Upper cover of a bench plate reader: dark chamber on the left, loading bay on the right. Datum: centre of the plan, z from the bench, y to the rear; mm.

- Stands in a base tray, 341.5 x 183.5 inside, floor at z 9.
- M3 screws from below at (-160, ±80.5), z 98; (160, -80.5) and (112, 80.5), z 72.
- A plate travels through x 0: y -58 to 28, top at z 101.2. Its carrier spans y -73 to 60. Optics start at z 104.
- Detector electronics reach z 124 at x -22.
- Lid: rim at z 91, from x -0.7 to the right end; 3 mm walls; grip 68 wide at x 84, front. It weighs 1.7 N.
- Hinge screws M3, rear wall, x 27 ± 8 and 142 ± 8, z 78.5.
- Status LED at (-16.5, -73.5), z 118: visible from above, hidden from the detectors. A 3 mm foam ring lies round it on the detector board, whose top is at z 117.6.
- Rear sockets: x -106 to -48, z 16 to 49, in a metal panel that spans x -121 to -29, z 9.5 to 64, with its rear face at y 87. It stands behind the cover's opening.
- Wiped with ethanol; 1,500 a year.

The cover must be light-tight, wipeable and full of local features. At 1,500 a year that suits a PC-ABS moulding, with 3 mm walls and 1° draft.

- The left half rises to z 133.5, over the electronics. The right half stops at the lid's ledge, z 91.
- A 4 mm rim round the bay stands 0.5 mm inside the lid's side walls and 1.5 mm inside its front, so light must turn twice.
- The tunnel mouth ends at z 103: 1.8 over the tallest plate and 1 below the optics, so a badly seated plate strikes the housing first.
- Four bosses take brass inserts; 1.8 mm ribs tie them to the walls.
- Behind the hinges the wall grows to 4.5 mm for short inserts. Slides form those holes.
- A skirt round the triangular window seat ends 2 mm above the detector board and squeezes the foam ring there; together they keep the LED's light from the detectors.
- A bevelled V recess, 2.5 mm deep, lets a fingertip under the lid's grip.
- The opening for the sockets is not yet light-tight: the panel stands 0.7 to 1.5 mm clear of the rear wall, and light gets in round its edges. A strip of soft foam, 2 mm thick, must be glued inside the cover along the opening's sides and top.

CAD program (build123d, mm):

```python
"""Housing."""

import math
from functools import cache
from build123d import *

WALL, DRAFT, RIB = 3, 1, 1.8
BASE_Z = 6
LENGTH, DEPTH, FLOOR_Z = 341, 183, BASE_Z + WALL  # the housing at its foot
LEDGE_Z, BAND_Z, CROWN_Z, CROWN_R = 91, 123, 133.5, 2000
SLOPE = math.tan(math.radians(DRAFT))
HALF_L, HALF_W = (size / 2 - (LEDGE_Z - FLOOR_Z) * SLOPE for size in (LENGTH, DEPTH))  # at the ledge
STEP_X, BAND_Y = -1.5, (30, 82)
BAY, RIM_H, RIM_SET, RIM_FRONT, RIM_Y = (4, 163.5, -83, 63.5), 4, 3.5, 4.5, 65.5
HOOD = [(-80, 90), (-79.5, 108), (39, 108), (RIM_Y - 0.5, 94), (RIM_Y, 90)]
MOUTH = [(-77.5, 85), (-76.5, 103), (42, 103), (62.5, 92), (63, 85)]  # lower than the optics, so that it stops a plate that stands too high
VEE_X, VEE_TIP_Z, VEE_ANGLE, VEE_BEVEL, VEE_DEPTH = 84.5, 28, 26, 7.5, 2.5
STATUS = (-12.5, -78, 128)
STATUS_SIDE = 12
SKIRT = (2.7, 4.4)
SKIRT_GAP = 2
PANEL_X, PANEL_GAP, PANEL_GAP_Z = -75, 88, 56  # opening for the sockets
CASE_POSTS = [(-160, -80.5, 98), (-160, 80.5, 98), (160, -80.5, 72), (112, 80.5, 72)]
INSERT_D = 4
INSERT_L = 6
LID_X0 = -0.7
HINGE_X = (27, 142)
HINGE_L = 28
LEAF_HOLE_Z = 12.5
LEAF_HOLE_X = (-8, 8)
PAD_T = 1.2
PAD_HOLE = 5
UPPER_H = 12
UPPER_Z = 104
BOARD_T = 1.6
CUT, KEEP = Mode.SUBTRACT, Mode.INTERSECT
UP = (Align.CENTER, Align.CENTER, Align.MIN)


def area(x0, x1, y0, y1, radius=0, mode=Mode.ADD):
    with Locations(((x0 + x1) / 2, (y0 + y1) / 2)):
        RectangleRounded(x1 - x0, y1 - y0, radius, mode=mode) if radius else Rectangle(x1 - x0, y1 - y0, mode=mode)


def slab(bounds, z0, z1, radius=0, taper=0, mode=Mode.ADD):
    """A rectangle extruded from z0 to z1."""
    with BuildSketch(Plane.XY.offset(z0), mode=Mode.PRIVATE) as outline:
        area(*bounds, radius)
    extrude(outline.sketch, amount=z1 - z0, taper=taper, mode=mode)


def rounds(d, z0, z1, at=((0, 0),), mode=Mode.ADD):
    with Locations(*[(x, y, z0) for x, y in at]):
        Cylinder(d / 2, z1 - z0, align=UP, mode=mode)


def holes(d, z0, z1, at=((0, 0),)):
    rounds(d, z0, z1, at, CUT)


def dome(inset=0):
    with BuildPart() as crown:
        with BuildSketch(Plane.XZ):
            with Locations((0, CROWN_Z - CROWN_R)):
                Circle(CROWN_R - inset)
            area(0, LENGTH, 0, CROWN_Z + 1, mode=KEEP)
        revolve(axis=Axis.Z)
    return crown.part.rotate(Axis.Z, 45)


@cache
def hull(inset=0):
    """The housing as a solid, less inset all round."""
    with BuildPart() as body:
        x, y = LENGTH / 2 - inset, DEPTH / 2 - inset
        slab((-x, x, -y, y), FLOOR_Z, CROWN_Z + 1, 4 - inset / 3, DRAFT)
        add(dome(inset), mode=KEEP)
        with BuildSketch(Plane.YZ.shift_origin((0, 0, -inset))):  # the crown falls to a flat band at the rear
            with BuildLine():
                middle = (sum(BAND_Y) / 2, (CROWN_Z + BAND_Z) / 2)
                for end, way in (((BAND_Y[0], CROWN_Z), 1), ((BAND_Y[1], BAND_Z), -1)):
                    TangentArc(end, middle, tangent=(way, 0))
                Polyline((BAND_Y[1], BAND_Z), (DEPTH, BAND_Z), (DEPTH, CROWN_Z + 1), (BAND_Y[0], CROWN_Z + 1), (BAND_Y[0], CROWN_Z))
            make_face()
        extrude(amount=LENGTH, both=True, mode=CUT)
        slab((STEP_X - inset - (CROWN_Z + 1 - LEDGE_Z) * SLOPE, LENGTH, -DEPTH, DEPTH), CROWN_Z + 1, LEDGE_Z - inset, taper=DRAFT, mode=CUT)
        brow = [e for e in body.edges() if e.bounding_box().min.Z > BAND_Z - WALL - 1 and e.bounding_box().max.Y < 0 and e.length > LENGTH / 4]
        fillet(brow, 1 - inset / 10)
        front = Plane((VEE_X, -y, FLOOR_Z), x_dir=(1, 0, 0), z_dir=(0, -1, SLOPE))
        for depth in (-1, VEE_DEPTH):  # finger recess under the lid's grip
            tip = VEE_TIP_Z - FLOOR_Z + depth * VEE_BEVEL / VEE_DEPTH / math.sin(math.radians(VEE_ANGLE))
            half = (LEDGE_Z - tip) * math.tan(math.radians(VEE_ANGLE))
            with BuildSketch(front.offset(-depth)):
                Polygon((0, tip), (half, LEDGE_Z), (-half, LEDGE_Z), align=None)
        loft(mode=CUT)
    return body.part


def tunnel():
    """The way from the bay into the closed half."""
    with BuildPart() as way:
        with BuildSketch(Plane.YZ.offset(STEP_X - 2 * WALL)):
            Polygon(*MOUTH, align=None)
        extrude(amount=BAY[0] - STEP_X + 3 * WALL)
        slab((STEP_X, BAY[0] + WALL, MOUTH[1][0] + 0.5, HOOD[2][0] - 1), MOUTH[1][1], HOOD[1][1] - WALL, taper=DRAFT)  # cores the hood
        slab((-20, BAY[0] + 1.5, -DEPTH, DEPTH), MOUTH[0][1], BAND_Z, taper=3, mode=KEEP)
    return way.part


def panel_gap():
    with BuildPart() as gap:
        slab((PANEL_X - PANEL_GAP / 2, PANEL_X + PANEL_GAP / 2, DEPTH / 2 - 15, DEPTH / 2 + 3), FLOOR_Z, PANEL_GAP_Z, taper=3)
    return gap.part


def status_triangle(grow):
    with BuildSketch() as mark:
        Polygon((0, 0), (0, STATUS_SIDE), (-STATUS_SIDE, 0), align=None)
        offset(amount=grow)
    return mark.sketch


def hinge_holes(z):
    """Holes for the inserts, z above the ledge, as solids."""
    with BuildPart() as pins:
        with Locations(Plane.XZ.offset(z * SLOPE - HALF_W).location):
            rounds(INSERT_D, -WALL, PAD_HOLE, [(x + dx, LEDGE_Z + z) for x in HINGE_X for dx in LEAF_HOLE_X])
    return pins.part


def hinge_pads(shift, top, z):
    """Thicken the rear wall from the ceiling at top to under the inserts at z."""
    for x in HINGE_X:
        slab((x + shift - HINGE_L / 2, x + shift + HINGE_L / 2, HALF_W - WALL - PAD_T - (top - z) * SLOPE, DEPTH), top, z - 5, taper=DRAFT / 2)


with BuildPart() as inside:
    for x, y, z in CASE_POSTS:  # bosses for inserts, each tied to its wall
        top = CROWN_Z if x < 0 else LEDGE_Z - 1.5
        with Locations((x, y, z)):
            Cone(4, 4 + (top - z) * SLOPE / 2, top - z, align=UP)
        slab((x - RIB / 2, x + RIB / 2, *sorted((y, math.copysign(DEPTH, y)))), top, z + 1, taper=DRAFT / 2)
    hinge_pads(0, LEDGE_Z - 1.5, LEDGE_Z - LEAF_HOLE_Z)
    hem = UPPER_Z + UPPER_H + BOARD_T + SKIRT_GAP  # a skirt round the window's seat keeps its light from the optics
    extrude(Pos(*STATUS[:2], CROWN_Z) * status_triangle(SKIRT[1]), amount=hem - CROWN_Z, taper=DRAFT)
    extrude(Pos(*STATUS[:2], hem) * status_triangle(SKIRT[0]), amount=STATUS[2] - hem, taper=DRAFT, mode=CUT)
    add(hull(1), mode=KEEP)
with BuildPart() as housing:
    add(hull())
    add(hull(WALL), mode=CUT)
    slab((LID_X0 + RIM_SET, HALF_L - RIM_SET, RIM_FRONT - HALF_W, RIM_Y), LEDGE_Z, LEDGE_Z + RIM_H, 1, DRAFT)
    with BuildSketch(Plane.YZ.offset(STEP_X - 1)):
        Polygon(*HOOD, align=None)
    extrude(amount=BAY[0] - STEP_X + 1)
    slab(BAY, BAND_Z, LEDGE_Z - WALL, 2, DRAFT, CUT)
    add(inside.part)
    add([tunnel(), panel_gap(), hinge_holes(-LEAF_HOLE_Z)], mode=CUT)
    for x, y, z in CASE_POSTS:
        cored = (LEDGE_Z - WALL - 1 if x > 0 else BAND_Z - WALL if y > 0 else BAND_Z) - z - INSERT_L
        holes(INSERT_D, z, z + INSERT_L, [(x, y)])
        with Locations((x, y, z + INSERT_L)):
            Cone(INSERT_D / 2, INSERT_D / 2 - cored * SLOPE, cored, align=UP, mode=CUT)
    with BuildSketch(Plane.XY.offset(CROWN_Z)):
        with Locations(STATUS[:2]):
            add(status_triangle(0.6))
    extrude(amount=STATUS[2] - CROWN_Z, taper=DRAFT, mode=CUT)

result = housing.part
```
